- Visible front shell of a battery blind drive, 100,000 a year. Datum: x from the centre line, positive to the right as seen from behind, y up from the foot, z back from the front face.
- Gearbox: ears at z 24.5, screws at (0, 162.4) and (±16.5, 122.5). A 14 mm bush flange at (0, 145.5) ends at z 16. The chain pulls it up with 44 N, 93 N at a stall.
- Circuit board: front at z 12.6, holes at (±14.5, 20) and (±14.5, 55).
- Motor: upright, 24.4 across, axis at x 6, z 22. Its 12 x 12 foam pad sits at (6, 82) on z 8.3.
- Round keys, 10.4 across with 12.4 flanges, at y 52 and 21; indicator at y 36.5. A 2 wide lug reaches 7.5 from each key's middle, upward on the upper key and downward on the lower.
- Foot, at z 9: 4 mm port at x 10.5, 5.2 mm port at x -10.5, a 6.8 x 3.2 key between them.
- Back plate: outer face at z 33.5, with a hollow spine over the motor that stands out to z 37.5; screws at (±16.6, 7), seat z 14, and (±16.6, 137.1), seat z 26.
- Sliding front cover, 2 thick, above y 111 at the sides and y 105.5 in the middle: its lips lie at z 5.65 to 7.4, outside x ±17.8. Its snap tongue, 6 wide, reaches down behind the front wall to y 96.4, with a 0.9 barb at y 98 that points forward.
- All screws are 2.6 x 8 tapping.
- V-0 plastic, -20 to 55 °C; moulds have two slides at most.
- Room: 52 wide, 185 tall.

Everything inside is fitted from behind, so the housing is a deep tub with no screws in its face. I mould it in V-0 ABS, cored from the back. One slide forms the foot with its ports.

The skin is 1.8 thick with 0.6° draft, 43 wide at the rim. The top is a half round about the output shaft, with a deck at z 16 that lies flush with the bush flange.

Gearbox and back-plate posts run into the nearest wall, so the chain's pull goes into the skin and doesn't bend a free post. The board's posts have a thin rib to the side wall. All have 2.1 pilot holes with lead-ins.

Two rails with 1.3 thick lips hold the sliding cover, 0.15 in front of its own lips. Windows beneath let the core form them without another slide.

Collars guide the round keys, and a small tube leads the indicator's light to a 1 mm hole. The foot is sunk 0.7 inside a rim.

The model, in FreeCAD:

```python
"""Housing."""

import math
import FreeCAD as App
import Part
from FreeCAD import Vector

SIDES = (-1, 1)
HEIGHT, WIDTH, DEPTH = 167, 43, 37.5
RADIUS = WIDTH / 2
AXIS = HEIGHT - RADIUS  # height of the output shaft
RIM = 35  # depth of the side walls
WALL = 1.8
DRAFT, RIB_DRAFT, SHUT_DRAFT = 0.6, 1, 3.5  # skins, ribs, and faces where steel shuts on steel
EDGE_R, DECK_EDGE_R, STEP_R = 3, 1, 2
DECK, LEDGE, STEP = 16, 7.5, 120  # depth of the deck and of the ledge; height of the step between them
SEAM = 111
SEAM_LOW = 105.5
SEAM_HALF = 18
SEAM_R = 4
CHANNEL_HALF, CHANNEL_DEPTH = 9, 1
KEY_HEIGHTS = (52, 21)
LED_HEIGHT, LED_HOLE = sum(KEY_HEIGHTS) / 2, 1
LIGHT_TUBE, LIGHT_BORE, LIGHT_END = 4.8, 2.4, 10
FOOT_RECESS, FOOT_RIM, FOOT_CHAMFER = 0.7, 2.2, 0.9
FLOOR = 2.5  # inner face of the bottom wall at the rim
PORT_X, PORT_DEPTH, CHARGE_PORT, SENSOR_PORT = 10.5, 9, 4, 5.2
RAIL_IN, RAIL_WEB, RAIL_OUT, RAIL_TOP, RAIL_UNDER = 15.9, 17.2, 19.35, 4.2, 5.5
RAIL_FROM, RAIL_TO = 111.6, 117.9
REST_HALF, REST_FROM, REST_TO, REST_TOP = 4.5, 116, 119, 4.6  # the rib under the cover's grip
BACKING_X, BACKING_T, BACKING_TO, BACKING_PLAY = 5.2, 1.4, 110, 0.05  # two ribs behind the cover's lower edge
STEP_CHAMFER, SLIDE_IN = 0.8, 1  # lead-ins for what a hand slides on
PLAY = 0.2  # between moulded faces that slide
LEAD_IN = 0.3  # chamfer at the mouth of a close fit
COVER_T = 2
TONGUE_W = 6
TONGUE_TIP = 96.4
BARB, BARB_AT, BARB_LAND, BARB_RAMP = 0.9, 98, 0.2, 50  # it lets go at about 10 N
KEY_D = 10.4
KEY_FLANGE = 12.4
KEY_SEAT = CHANNEL_DEPTH + WALL
KEY_LUG_W = 2
KEY_LUG_R = 7.5
COLLAR_H = 2
SET_W = 6.8
SET_T = 3.2
BACK_OUT = 33.5
TAPPING_PILOT = 2.1
POST_D = 5.1
BOARD_FACE = 12.6
BOARD_SCREWS = [(side * 14.5, height) for height in (20, 55) for side in SIDES]
BACK_POSTS = [(side * 16.6, height, top) for height, top in ((7, 14), (137.1, 26)) for side in SIDES]
MOTOR_X = 6
CASE_SPLIT = 24.5
MOUNTS = ((0, 16.9), (-16.5, -23), (16.5, -23))
RING_D = 14
MOTOR_PAD_AT = 82
MOTOR_PAD_SEAT = 8.3


def slope(degrees):
    return math.tan(math.radians(degrees))


def floor_at(z):
    """Height of the bottom wall's drafted inner face."""
    return FLOOR + (RIM - z) * slope(DRAFT)


def corner(x, y):
    return [Vector(x, y, 0)]


def bend(x, y, radius, start, end):
    """Three points of an arc about a centre, from one angle to another."""
    angles = [math.radians(a) for a in (start, (start + end) / 2, end)]
    return [Vector(x + radius * math.cos(a), y + radius * math.sin(a), 0) for a in angles]


def outline_of(*pieces):
    """A closed wire of corners and bends, with straight lines between them."""
    edges = []
    for piece, following in zip(pieces, pieces[1:] + pieces[:1]):
        if len(piece) == 3:
            edges.append(Part.Arc(*piece).toShape())
        if piece[-1].distanceToPoint(following[0]) > 1e-6:
            edges.append(Part.makeLine(piece[-1], following[0]))
    return Part.Wire(edges)


def tapered(outline, start, end, draft):
    """An outline extruded from one depth to another, narrowing on the way.

    The outline is a function of how far it is inset.
    """
    inset = abs(end - start) * slope(draft)
    first = outline(0).translated(Vector(0, 0, start))
    last = outline(inset).translated(Vector(0, 0, end))
    faces = []
    for face in Part.makeLoft([first, last], True, True).Faces:
        # a loft's flat sides are splines; fillets and chamfers need true planes
        if not any(isinstance(e.Curve, Part.Circle) for e in face.Edges):
            points = [v.Point for v in face.OuterWire.OrderedVertexes]
            face = Part.Face(Part.makePolygon(points + points[:1]))
        faces.append(face)
    return Part.Solid(Part.Shell(faces))


def peg(at, diameter, start, end, draft=0):
    """A round boss or core pin that narrows from its start."""
    base = Vector(at[0], at[1], start)
    direction = Vector(0, 0, 1 if end > start else -1)
    length = abs(end - start)
    if not draft:
        return Part.makeCylinder(diameter / 2, length, base, direction)
    return Part.makeCone(diameter / 2, diameter / 2 - length * slope(draft), length, base, direction)


def patch(x0, x1, y0, y1, start, end, draft, rounding=0):
    """A tapered block, with or without rounded corners."""
    x0, x1 = min(x0, x1), max(x0, x1)

    def outline(inset):
        left, right, low, high = x0 + inset, x1 - inset, y0 + inset, y1 - inset
        if not rounding:
            return outline_of(corner(left, low), corner(right, low), corner(right, high), corner(left, high))
        r = rounding - inset
        return outline_of(
            bend(left + r, low + r, r, 180, 270),
            bend(right - r, low + r, r, 270, 360),
            bend(right - r, high - r, r, 0, 90),
            bend(left + r, high - r, r, 90, 180),
        )

    return tapered(outline, start, end, draft)


def across(x0, x1, *corners):
    """A section of heights and depths that runs across between two values of X."""
    points = [Vector(min(x0, x1), y, z) for y, z in corners]
    return Part.Face(Part.makePolygon(points + points[:1])).extrude(Vector(abs(x1 - x0), 0, 0))


def arch(radius, bottom, start, end, draft, centre=AXIS):
    def outline(inset):
        r = radius - inset
        return outline_of(bend(0, centre, r, 0, 180), corner(-r, bottom + inset), corner(r, bottom + inset))

    return tapered(outline, start, end, draft)


def above_seam(lower):
    """All that lies above the cover's seam, once this is moved down."""
    sag = SEAM - SEAM_LOW
    radius = (SEAM_HALF**2 + sag**2) / (2 * sag)
    centre = SEAM_LOW + radius
    # centres of the bends between the seam's arc and its straight ends
    y = SEAM - SEAM_R
    x = math.sqrt((radius + SEAM_R) ** 2 - (centre - y) ** 2)
    angle = math.degrees(math.atan2(centre - y, x))

    def outline(inset):
        low = lower - inset
        return outline_of(
            corner(-WIDTH, SEAM - low),
            bend(-x, y, SEAM_R - low, 90, angle),
            bend(0, centre, radius + low, angle - 180, -angle),
            bend(x, y, SEAM_R - low, 180 - angle, 90),
            corner(WIDTH, SEAM - low),
            corner(WIDTH, HEIGHT + 10),
            corner(-WIDTH, HEIGHT + 10),
        )

    return tapered(outline, 0, LEDGE + lower, DRAFT)


def edges_at(shape, z):
    """The edges that lie at a depth, from the lowest to the highest."""
    edges = [e for e in shape.Edges if all(abs(v.Z - z) < 0.01 for v in e.Vertexes)]
    return sorted(edges, key=lambda e: e.CenterOfMass.y)


def shell_body(inset):
    """The housing's skin, or with an inset of one wall the room inside it."""
    body = arch(RADIUS - inset, FLOOR if inset else -EDGE_R, RIM, inset, DRAFT)
    body = body.makeFillet(EDGE_R - inset, edges_at(body, inset)[1:])
    body = body.cut(above_seam(inset))
    body = body.cut(patch(-WIDTH, WIDTH, STEP - inset, HEIGHT + 10, 0, DECK + inset, DRAFT)).removeSplitter()
    body = body.makeFillet(STEP_R + inset / 2, edges_at(body, DECK + inset)[:1])
    if not inset:
        body = body.makeFillet(DECK_EDGE_R, edges_at(body, DECK)[-1:])
        body = body.cut(Part.makeBox(2 * WIDTH, 10, 2 * RIM, Vector(-WIDTH, -10, -1)))
        foot = [e for e in body.Edges if all(abs(v.Y) < 0.001 for v in e.Vertexes)]
        foot.sort(key=lambda e: e.CenterOfMass.z)
        body = body.makeChamfer(FOOT_CHAMFER, foot[:-1])
    channel = arch(CHANNEL_HALF + inset / 2, -10, inset, inset + CHANNEL_DEPTH, 45, KEY_HEIGHTS[0])
    return body.cut(channel).removeSplitter()


def foot_recess():
    """A shallow field with sloping sides, open to the back. Its rim follows the drafted side walls."""
    half, rounding = WIDTH / 2 - FOOT_RIM, EDGE_R / 2  # half the width at the back, where the field is widest
    lean = math.cos(math.radians(DRAFT))
    x = half - (DEPTH - rounding) * slope(DRAFT) - rounding / lean
    y = FOOT_RIM + rounding

    def outline(inset):
        top = half - inset / lean
        return outline_of(
            bend(-x, y, rounding - inset, 180 + DRAFT, 270),
            bend(x, y, rounding - inset, 270, 360 - DRAFT),
            corner(top, FOOT_RIM + DEPTH),
            corner(-top, FOOT_RIM + DEPTH),
        )

    return tapered(outline, 0, -FOOT_RECESS, 45).rotated(Vector(0, 0, 0), Vector(1, 0, 0), 90)


def ports():
    length = floor_at(0) + 0.1
    radius = SET_T / 2 + PLAY
    x = SET_W / 2 + PLAY - radius
    slot = outline_of(bend(x, PORT_DEPTH, radius, -90, 90), bend(-x, PORT_DEPTH, radius, 90, 270))
    holes = Part.makeCompound([
        peg((PORT_X, PORT_DEPTH), CHARGE_PORT, 0, -length),
        peg((-PORT_X, PORT_DEPTH), SENSOR_PORT, 0, -length),
        Part.Face(slot).extrude(Vector(0, 0, -length)),
    ])
    return holes.rotated(Vector(0, 0, 0), Vector(1, 0, 0), 90)


def rail_core(side, top=RAIL_UNDER):
    """The window behind a rail's lip."""
    return patch(side * RAIL_WEB, side * RAIL_OUT, RAIL_FROM, RAIL_TO, LEDGE + WALL + 0.1, top, SHUT_DRAFT)


def tongue_way():
    """The opening in the seam's wall, with a lead-in behind the front wall."""
    half = TONGUE_W / 2 + 0.8
    way = patch(-half, half, SEAM_LOW - 4, SEAM_LOW + 1, LEDGE + WALL + 0.1, WALL, SHUT_DRAFT)
    half = TONGUE_W / 2 + 0.3
    return way.fuse(across(-half, half, (SEAM_LOW - SLIDE_IN, WALL), (SEAM_LOW + 0.3, WALL - STEP_CHAMFER), (SEAM_LOW + 0.3, WALL)))


def tongue_catch():
    half, floor = TONGUE_W / 2 + 1.2, COVER_T - BARB - 0.1
    end = BARB_AT + BARB_LAND + 0.1 + (WALL - floor) / slope(BARB_RAMP)
    return patch(-half, half, TONGUE_TIP, end, WALL, floor, 90 - BARB_RAMP)


def wall_post(x, y, foot, top):
    """A screw post that is joined fully to the nearest wall."""
    outward = math.degrees(math.atan2(max(y - AXIS, 0), x))
    reach = RADIUS - WALL / 2 - math.hypot(x, max(y - AXIS, 0))
    width = POST_D + 2 * (top - foot) * slope(DRAFT)
    post = arch(width / 2, -reach, foot, top, DRAFT, 0)
    return post.rotated(Vector(0, 0, 0), Vector(0, 0, 1), outward + 90).translated(Vector(x, y, 0))


def make_housing():
    posts = [(x, y, WALL if y < STEP else DECK + WALL, top) for x, y, top in BACK_POSTS]
    posts += [(x, AXIS + y, DECK + WALL, CASE_SPLIT) for x, y in MOUNTS]
    housing = shell_body(0).cut(shell_body(WALL))

    # Bottom: a recessed face with two ports and the set key; the side walls stand proud behind it
    housing = housing.cut(foot_recess())
    housing = housing.cut(ports())
    housing = housing.cut(patch(WALL - RADIUS, RADIUS - WALL, -5, 5, RIM, BACK_OUT, DRAFT))

    # Key collars; a notch in each takes the key's lug
    for height, way in zip(KEY_HEIGHTS, (1, -1)):
        housing = housing.fuse(peg((0, height), KEY_FLANGE + 3.2, WALL, KEY_SEAT + COLLAR_H, RIB_DRAFT)).removeSplitter()
        lug = KEY_LUG_W + 2 * PLAY
        housing = housing.cut(peg((0, height), KEY_FLANGE + 0.6, KEY_SEAT, KEY_SEAT + COLLAR_H))
        housing = housing.cut(Part.makeBox(lug, 3, COLLAR_H, Vector(-lug / 2, height + way * KEY_LUG_R - 1.5, KEY_SEAT)))
        housing = housing.cut(peg((0, height), KEY_D + 2 * PLAY, 0, KEY_SEAT))
    housing = housing.cut(peg((0, AXIS), RING_D + 2 * PLAY, DECK, DECK + WALL))

    # A white tube brings the indicator's light to its hole
    housing = housing.fuse(peg((0, LED_HEIGHT), LIGHT_TUBE, WALL, LIGHT_END, RIB_DRAFT)).removeSplitter()
    housing = housing.cut(peg((0, LED_HEIGHT), LIGHT_BORE, LIGHT_END, KEY_SEAT, RIB_DRAFT))
    housing = housing.cut(peg((0, LED_HEIGHT), LED_HOLE, 0, KEY_SEAT))

    # Ledge: two rails with lips, the rest under the grip, and the way and catch for the cover's tongue
    for side in SIDES:
        housing = housing.fuse(patch(side * RAIL_IN, side * (RAIL_WEB + 0.4), SEAM - 1, REST_TO, LEDGE, RAIL_TOP, RIB_DRAFT))
        housing = housing.fuse(rail_core(side, RAIL_TOP)).removeSplitter()
        housing = housing.cut(rail_core(side))
        points = [
            Vector(side * RAIL_OUT, RAIL_TO - 2 * SLIDE_IN, RAIL_TOP),
            Vector(side * RAIL_OUT, RAIL_TO, RAIL_TOP),
            Vector(side * (RAIL_OUT - 1.4 * SLIDE_IN), RAIL_TO, RAIL_TOP),
        ]
        lead = Part.Face(Part.makePolygon(points + points[:1]))
        housing = housing.cut(lead.extrude(Vector(0, 0, RAIL_UNDER - RAIL_TOP)))
    housing = housing.fuse(patch(-REST_HALF, REST_HALF, REST_FROM, REST_TO, LEDGE, REST_TOP, RIB_DRAFT, 0.8)).removeSplitter()
    housing = housing.cut(patch(1.3 - REST_HALF, REST_HALF - 1.3, REST_FROM - 1, REST_TO - 1.3, REST_TOP, LEDGE, RIB_DRAFT))
    housing = housing.cut(tongue_way())
    housing = housing.cut(tongue_catch())
    housing = housing.cut(across(-RADIUS, RADIUS, (STEP - STEP_CHAMFER, LEDGE), (STEP + 1, LEDGE), (STEP + 1, LEDGE + STEP_CHAMFER + 1)))

    # Ribs beside the tongue back the cover's lower edge, so that the cover can't rock its barb out of the catch
    top = COVER_T + BACKING_PLAY
    for side in SIDES:
        inner, outer = side * (BACKING_X - BACKING_T / 2), side * (BACKING_X + BACKING_T / 2)
        ramp = across(inner, outer, (BACKING_TO - 1.5 * SLIDE_IN, top), (BACKING_TO, top), (BACKING_TO, top + SLIDE_IN))
        rib = patch(inner, outer, SEAM_LOW - 0.5, BACKING_TO, LEDGE, top, DRAFT).cut(ramp)
        housing = housing.fuse(rib).removeSplitter()

    # Screw posts for the back cover, the gearbox and the board
    for x, y, foot, top in posts:
        housing = housing.fuse(wall_post(x, y, foot - (0.1 if y < STEP else 0.8), top)).removeSplitter()
    for x, y in BOARD_SCREWS:
        housing = housing.fuse(peg((x, y), POST_D + 0.3, WALL, BOARD_FACE, DRAFT))
        rib = patch(x, math.copysign(RADIUS - 1.2, x), y - 0.6, y + 0.6, WALL - 0.1, BOARD_FACE - 2, DRAFT)
        housing = housing.fuse(rib).removeSplitter()
        posts.append((x, y, WALL, BOARD_FACE))
    for x, y, foot, top in posts:
        housing = housing.cut(peg((x, y), TAPPING_PILOT, top, foot, DRAFT))
        housing = housing.cut(peg((x, y), TAPPING_PILOT + 2 * LEAD_IN, top, top - 2 * LEAD_IN, 45))

    # Ribs under the motor pad
    for y in (MOTOR_PAD_AT - 4, MOTOR_PAD_AT, MOTOR_PAD_AT + 4):
        housing = housing.fuse(patch(MOTOR_X - 7, MOTOR_X + 7, y - 0.65, y + 0.65, WALL, MOTOR_PAD_SEAT, DRAFT))
    return housing.removeSplitter()


result = make_housing()
Part.show(result)
```
